We need a lid for the gear housing under each propeller of a small drone, in silver to suit the brand. Heights are above the step that it stands on, which is 28.4 mm across, round a spigot 26.1 across and 2.5 high. On the axis are a wheel 16.2 across, whose top is at 5.2, and the propeller's stem, 6.6 across, which comes down to 6.5. Toward the body, 9.45 off the axis, a pinion 3.8 across rises to 7.4, over a motor tube 10.7 across that ends at 2.5 and sticks out past the spigot. On the opposite side, 11.1 out, is a boss with a 1.1 screw hole, its top at 3.5. Over the lid, the blades sweep 10 above the step. Air from the propeller must reach the motor through the lid, and it will be knocked in falls. Yearly need: 400,000.

Pinion and motor tube settle the shape. The pinion's top stands higher than the underside of a domed crown at that radius, and the tube breaks through the line of the side wall. I therefore cut a keyhole: a round eye of about 9.8 mm for the propeller's stem, and a slot 9.4 wide that runs from it out through the side. The motor tube sets the slot's width: where its edges meet the inside of the side wall, a slot 9 wide would leave a gap of only 0.00 to 0.03, which the paint alone can fill. At 9.4 the gap is 0.13. The eye is a little wider than the slot, so that the slot's edges run into it without a step.

The cap is 9 high, which stays under the blades. It is moulded in ABS and sprayed silver. The side is 1.0 thick and the crown 1.5, since the crown takes the knocks. Four windows, 5.2 wide and 4.8 long, let the propeller's wash in; the two beside the slot open into it.

One screw holds it, sunk in a boss 4.7 across. That boss clears the tips of the wheel by 0.6, which is why I use a 1.4 mm screw. Keyhole, windows and screw recess all open upward, so the mould needs no slides.

The part in FreeCAD (millimetres):

```python
"""Pod cap. The propeller's axis is z, the step that the cap stands on lies at z = 63.5 (BAND_TOP), and the body lies toward -x."""

import math
import FreeCAD as App
import Part
from FreeCAD import Vector

THIN = 1.0
DRAFT = 0.75
SHUT_OFF = 3.5
SMALL_CLEAR = 1.6
SMALL_HEAD_ROOM = 3.0
ARM_RIM = 48.1
POD_R = 14.4
BAND_TOP = 63.5
CAP_KNEE, CAP_CROWN, CAP_TOP, CAP_EYE = 65.6, (7.8, 71.8), 72.5, 5
CAP_NOTCH, CAP_WINDOW, CAP_WINDOW_R, CAP_WINDOW_CORNERS = 9.4, 5.2, (7.2, 12), (1.6, 0.6)  # the notch clears the motor's tube by 0.13, and is narrower than the eye
CAP_SCREW_R, CAP_SEAT, CAP_BOSS = 11.1, 68, 4.7  # the boss clears the gear's tips by 0.6


def lean(height, draft=DRAFT):
    return abs(height) * math.tan(math.radians(draft))


def slab(x0, x1, y0, y1, root, tip):
    """A drafted block that has the given outline at its tip, and grows toward its root."""
    sections = []
    for z, by in ((root, lean(tip - root)), (tip, 0)):
        sections.append(Part.makePolygon([
            Vector(x0 - by, y0 - by, z),
            Vector(x1 + by, y0 - by, z),
            Vector(x1 + by, y1 + by, z),
            Vector(x0 - by, y1 + by, z),
            Vector(x0 - by, y0 - by, z),
        ]))
    return Part.makeLoft(sections, True, True)


def post(d, root, tip):
    """A boss or a core pin: d across at its tip, and thicker toward its root, which is above."""
    return Part.makeCone(d / 2, d / 2 + lean(tip - root), root - tip, Vector(0, 0, tip))


def cap_form(wall=0.0):
    rim = POD_R - lean(BAND_TOP - ARM_RIM) - wall
    thick = 1.5 * wall  # the crown is thicker, for knocks
    bottom = BAND_TOP - bool(wall)
    start = Vector(rim, 0, bottom)
    knee = Vector(rim - 0.05, 0, CAP_KNEE)
    crest = Vector(CAP_CROWN[0], 0, CAP_CROWN[1] - thick)

    # the arc leaves the knee along the side; its middle lies halfway between tangent and chord
    tangent = (knee - start).normalize()
    chord = crest - knee
    toward = (tangent + (crest - knee).normalize()).normalize()
    middle = knee + toward * (chord.Length ** 2 / (2 * toward.dot(chord)))

    side = Part.LineSegment(start, knee).toShape()
    arc = Part.Arc(knee, middle, crest).toShape()
    rest = Part.makePolygon([
        crest,
        Vector(CAP_EYE, 0, CAP_TOP - thick),
        Vector(0, 0, CAP_TOP - thick),
        Vector(0, 0, bottom),
        start,
    ])
    profile = Part.Face(Part.Wire([side, arc] + rest.Edges))
    return profile.revolve(Vector(0, 0, 0), Vector(0, 0, 1), 360)


def cap_window():
    """Arched at its inner end; it has its size 2 under the crown's top."""
    sections = []
    for z in (CAP_KNEE, CAP_TOP + 1):
        by = lean(z - CAP_KNEE, SHUT_OFF) - lean(CAP_TOP - 2 - CAP_KNEE, SHUT_OFF)
        inner, outer = CAP_WINDOW_CORNERS
        x0, x1 = CAP_WINDOW_R[0] + inner, CAP_WINDOW_R[1] - outer
        y0, y1 = CAP_WINDOW / 2 - inner, CAP_WINDOW / 2 - outer
        corners = []
        for x, y, radius, angle in (
            (x1, y1, outer + by, 0),
            (x0, y0, inner + by, 90),
            (x0, -y0, inner + by, 180),
            (x1, -y1, outer + by, 270),
        ):
            corners.append([
                Vector(x + radius * math.cos(math.radians(a)), y + radius * math.sin(math.radians(a)), z)
                for a in (angle, angle + 45, angle + 90)
            ])
        edges = []
        for corner, following in zip(corners, corners[1:] + corners[:1]):
            edges.append(Part.Arc(*corner).toShape())
            edges.append(Part.LineSegment(corner[2], following[0]).toShape())
        sections.append(Part.Wire(edges))
    return Part.makeLoft(sections, True, True)


def cap_windows():
    """Four cooling windows."""
    window = cap_window()
    return [window.rotated(Vector(0, 0, 0), Vector(0, 0, 1), angle) for angle in (45, 135, 225, 315)]


def cap_keyhole():
    """The opening round hub and pinion."""
    eye = post(2 * CAP_EYE - 0.4, CAP_TOP + 1, BAND_TOP - 1)
    notch = slab(-POD_R - 2, 0, -CAP_NOTCH / 2, CAP_NOTCH / 2, CAP_TOP + 1, BAND_TOP - 1)
    return eye.fuse(notch)


screw = Vector(CAP_SCREW_R, 0, 0)

# the hollow leaves the screw's boss standing
boss = post(CAP_BOSS, CAP_TOP, CAP_SEAT - THIN).translated(screw)
cap = cap_form().cut(cap_form(THIN).cut(boss))

cap = cap.cut(post(SMALL_HEAD_ROOM - 0.1, CAP_TOP, CAP_SEAT).translated(screw))
cap = cap.cut(Part.makeCylinder(SMALL_CLEAR / 2, CAP_TOP - BAND_TOP, Vector(CAP_SCREW_R, 0, BAND_TOP)))
for opening in [cap_keyhole(), *cap_windows()]:
    cap = cap.cut(opening)

result = cap.removeSplitter()
Part.show(result)
```
